A lidar looks out through a slot low in our robot's nose. Your part roofs the slot against the cable space above, out to 260 mm each side, and carries what hangs and stands there.

Datum: the bulkhead's front face, on the centreline, level with the lidar's seat.
- Lidar: head down, axis 53.4 mm ahead, head 58 mm across, M4 screws 38 mm to each side.
- Front trim band: inner face 89.9 mm ahead, M4 screws 125 mm to each side and 54 above. A hand may push it with 100 N.
- Two drop sensors: brackets stand 175 mm out, 11 to 29 ahead, spot-welded on the roof. Their beams, 25 mm wide and 10 high, cross the seat plane 184 out and 70 ahead.
- Bulkhead: 1.9 mm steel sheet, to which your part is spot-welded. Its cable ports start 23 mm above the seat.
- Covers: stay within 280 mm sideways, and keep the sum of sideways and forward distance below 290.

Dry, dusty. 300 a year.

Flat seats at right angles, 300 times a year: that is a folded sheet. I use 1.9 mm DC01, laser-cut with all its holes, and powder coated once it is spot-welded to the bulkhead and carries the drop sensors' brackets.

The flat roof has its upper face on the lidar's seat. Over the middle 300 mm it folds up at both ends. The rear flange lies on the bulkhead and ends 5 mm below the cable ports. The front flange meets the trim band. A 100 N push at one screw, 55 mm above the fold, bends a strip of some 80 mm there: 55 toward the middle and 25 to the flange's end. That gives about 114 MPa: 5,500 / (80 × 1.9² / 6). DC01 yields at 140 or more, so it holds.

Beside the folds the roof widens to 267 mm each side, with its corners cut at 45 degrees to follow the covers.

A 58.6 mm hole passes the lidar's head. Its edge comes within 2.8 mm of the front bend's line; it should keep 4.8 mm, or 2.5 sheet thicknesses, since folding would pull it out of shape. So a relief slot, 30 mm long and some 5 mm wide in the flat sheet, takes out the bend in front of the hole. What is left of the bend keeps 6 mm from the hole. The opening behind the trim band is small beside the drop sensors' notches. Two notches, 38 mm wide and open to the front, let the drop sensors see the floor. The M4 points are 5.4 mm holes for clinch nuts, since the sheet is too thin for threads. The front flange is notched in the middle.

The part in build123d (millimetres):

```python
"""Slot ceiling. Roofs the lidar slot and carries the lidar, the drop sensors and the front trim band (WAIST).

Drawn in the robot's coordinates: the front is -y, and z is up from the floor. The brief's datum lies at (0, -276.6, 353.9).
"""

from build123d import *

WALL = 3.5  # formed ABS covers
BOND = 0.1  # glue line
HALF = 306
FACE_X = 203
SEAM_Y = -282  # where the corner facets meet the sides
WAIST_Y = -370
WAIST_SCREW = (125, 408)
THIN = 1.52
SHEET = 1.9
PLATE = 3.04
THICK = 4.76
BEND_R = {THIN: 2, SHEET: 2.5, PLATE: 4, THICK: 6}
TUBE = 25.4
CLINCH_HOLE = {4: 5.4, 5: 6.4}
BOSS_L = 27.5
POST_X, POST_Y = HALF - WALL - BOND - BOSS_L - TUBE / 2, (-262, 300)
LIDAR_EAR = 33
BULKHEAD_Y = POST_Y[0] - TUBE / 2 - SHEET
CEILING_Z = 352
LOW_LIDAR_Y = -330
DROP_AHEAD = (175, -306)


def facet(point, normal):
    return Plane(origin=point, z_dir=normal)


def symmetric(points):
    """An outline from its right half."""
    return [*points, *[(-x, *rest) for x, *rest in reversed(points) if x]]


def rod(start, way, d, length, mode=Mode.ADD):
    with Locations(facet(start, way)):
        Cylinder(d / 2, length, align=(Align.CENTER, Align.CENTER, Align.MIN), mode=mode)


def drill(points, way, d, depth):
    for point in points:
        rod(point, way, d, depth, Mode.SUBTRACT)


def outline(points, radius=0.0):
    """A polygon; a third number at a corner, or radius, rounds it."""
    with BuildSketch() as sketch:
        with BuildLine():
            Polyline([p[:2] for p in points], close=True)
        make_face()
        for p in points:
            if r := (p[2] if len(p) > 2 else radius):
                fillet(sketch.vertices().sort_by_distance((*p[:2], 0))[0], r)
    return sketch.sketch if sketch.face().normal_at().Z > 0 else Sketch([-sketch.face()])


def window(u, v, radius=0.0):
    (u0, u1), (v0, v1) = (s if isinstance(s, (tuple, list)) else (-s, s) for s in (u, v))
    return outline([(u0, v0), (u1, v0), (u1, v1), (u0, v1)], radius)


def prism(sketch, axis, start, end, mode=Mode.ADD):
    """Extrudes a sketch along x (drawn in y, z), y (drawn in x, z) or z (drawn in x, y)."""
    plane = {"x": Plane.YZ.offset(start), "y": Plane.XZ.offset(-start), "z": Plane.XY.offset(start)}[axis]
    extrude([plane * face for face in sketch.faces()], amount=end - start, dir=[float(axis == a) for a in "xyz"], mode=mode)


def folded(points, t, radius=None):
    """The section of a bent sheet. The points follow one face; the metal lies to their left."""
    corners = [Vector(*p) for p in points]
    left = [Vector(0, 0, 1).cross((b - a).normalized()) for a, b in zip(corners, corners[1:])]
    near, far, radius = [], [], radius or BEND_R[t]
    for corner, before, after in zip(corners, [left[0], *left], [*left, left[-1]]):
        turn, other = before.cross(after).Z, corner + (before + after) * (t / (1 + before.dot(after)))
        radii = (0, 0) if abs(turn) < 1e-6 else (radius + t, radius) if turn > 0 else (radius, radius + t)
        near.append((corner.X, corner.Y, radii[0]))
        far.append((other.X, other.Y, radii[1]))
    return outline(near + far[::-1])


def pairs(x, *rest):
    """A point and its twin on the other side, the left one first."""
    return [(s * x, *rest) for s in (-1, 1)]


Y = Vector(0, 1, 0)
Z = Vector(0, 0, 1)

front = WAIST_Y + WALL
with BuildPart() as part:
    prism(folded([(front, WAIST_SCREW[1] + 10), (front, CEILING_Z), (BULKHEAD_Y, CEILING_Z), (BULKHEAD_Y, CEILING_Z + 20)], SHEET), "x", -150, 150)
    prism(outline(symmetric([(150, front + 7), (FACE_X - 3, front + 7), (POST_X + 5, SEAM_Y - 10), (POST_X + 5, BULKHEAD_Y - 7)])), "z", CEILING_Z, CEILING_Z + SHEET)
    prism(window(40, (front - 1, front + 3), 0), "z", CEILING_Z + 22, CEILING_Z + 80, Mode.SUBTRACT)
    for s in (-1, 1):  # the front drop sensors look through these notches
        prism(window((s * (DROP_AHEAD[0] - 8), s * (DROP_AHEAD[0] + 30)), (front, DROP_AHEAD[1] - 22), 3), "z", CEILING_Z, CEILING_Z + SHEET, Mode.SUBTRACT)
    drill([(0, LOW_LIDAR_Y, CEILING_Z)], Z, 58.6, SHEET)
    prism(window((front - 1, front + 4.5), (CEILING_Z - 1, CEILING_Z + 4.5)), "x", -15, 15, Mode.SUBTRACT)  # takes out the bend next to the lidar's hole, so that folding leaves the hole round
    drill(pairs(LIDAR_EAR + 5, LOW_LIDAR_Y, CEILING_Z), Z, CLINCH_HOLE[4], SHEET)
    drill(pairs(WAIST_SCREW[0], front, WAIST_SCREW[1]), Y, CLINCH_HOLE[4], SHEET)

result = part.part
```
